We need the front member of a rail cart's lower frame, where the rider steps on. Datum: the cart's centre line and the bar's front face.

On each side it meets a corner tube, 50 x 50 x 3, that runs back at 45 degrees. The outer faces of bar and corner meet 195 mm from the centre line, and all top faces are level. A thin deck lies on top and is held by one M5 screw each side, 140 mm out and 25 mm back; nobody can reach underneath with a spanner. A sensor bracket 188 mm wide is welded to the underside.

Load: an 80 kg person stepping on the middle, so take 1.6 kN. It lives in wet air with spray chemicals. 25 a year.

The corners are 50 x 50 x 3 tube, so I continue the same S235 section: faces line up, and the welds join equal walls. A 45 degree turn shared by two tubes gives a 22.5 degree mitre at each end. That makes the bar 390 mm long at the front and 369 mm on its centre line.

Taken as simply supported over 369 mm, 1.6 kN gives 148 Nm. The section modulus is 7,790 mm³, so the stress is 19 MPa. The match with the corners sets the size, not strength.

The deck screws need threads that can be set from above. Two 7 mm holes through the top wall only, 140 mm either side of the middle, take M5 blind rivet nuts. Sawing and a drill jig are all the tooling it needs. It is powder-coated with the welded frame.

The model, in build123d:

```python
"""Nose bar.

x runs along the tube's axis from the middle of one mitre, y to the back, z up:
the cart's centre line lies at x = 184.6, the bar's front face at y = -25.
"""

from collections import namedtuple
from math import cos, radians, sin, tan
from build123d import *

DOWN = (0, 0, -1)
SIDES = (1, -1)
ADD, CUT = Mode.ADD, Mode.SUBTRACT
Bore = namedtuple("Bore", "at way d depth pitch sink", defaults=(0, 0))  # a pitch makes it a thread; sink: a countersink's diameter
Tube = namedtuple("Tube", "w h wall r length start end", defaults=(0, 0))  # start, end: mitres
RIVET_NUT = {5: (7, 11), 8: (11, 15)}  # hole, length as set
HALF = 300
TUBE, WALL, TUBE_R = 50, 3, 6
NOSE_CUT = 105
NOSE_SCREW_X = 140


def polar(r, angle):
    return r * cos(radians(angle)), r * sin(radians(angle))


def facing(at, way, x=None):
    return Location(Plane(at, x_dir=x, z_dir=way))


def peg(at, way, d, length, mode=ADD):
    with Locations(facing(at, way)):
        Cylinder(d / 2, length, align=(Align.CENTER, Align.CENTER, Align.MIN), mode=mode)


def bores(holes):
    for hole in holes:
        peg(hole.at, hole.way, hole.d, hole.depth, CUT)
        if hole.sink:
            with Locations(facing(hole.at, hole.way)):
                Cone(hole.sink / 2, 0, hole.sink / 2, align=(Align.CENTER, Align.CENTER, Align.MIN), mode=CUT)


def sawn(tube, holes=()):
    """Hollow section along x from 0, mitred about z."""
    with BuildPart() as piece:
        with BuildSketch(Plane.YZ.offset(-tube.w)):
            RectangleRounded(tube.w, tube.h, tube.r)
            RectangleRounded(tube.w - 2 * tube.wall, tube.h - 2 * tube.wall, tube.r - tube.wall, mode=CUT)
        extrude(amount=tube.length + 2 * tube.w)
        split(bisect_by=Plane((0, 0, 0), z_dir=polar(1, -tube.start)), keep=Keep.TOP)
        split(bisect_by=Plane((tube.length, 0, 0), z_dir=polar(1, -tube.end)), keep=Keep.BOTTOM)
        bores(holes)
    return piece.part


def frame_tube(length, start=0, end=0):
    return Tube(TUBE, TUBE, WALL, TUBE_R, length, start, end)


def nut_hole(x, across, way, d, size=TUBE, wall=WALL):
    """A hole in one wall for a rivet nut."""
    return Bore(tuple(Vector(x, across, 0) - Vector(way) * size / 2), way, RIVET_NUT[d][0], wall)


NOSE_MITRE = 22.5
NOSE_A = (HALF - NOSE_CUT - TUBE / 2 * tan(radians(NOSE_MITRE)), TUBE / 2)
NOSE_BAR = frame_tube(2 * NOSE_A[0], NOSE_MITRE, -NOSE_MITRE), [nut_hole(NOSE_A[0] + s * NOSE_SCREW_X, 0, DOWN, 5) for s in SIDES]

result = sawn(*NOSE_BAR)
```
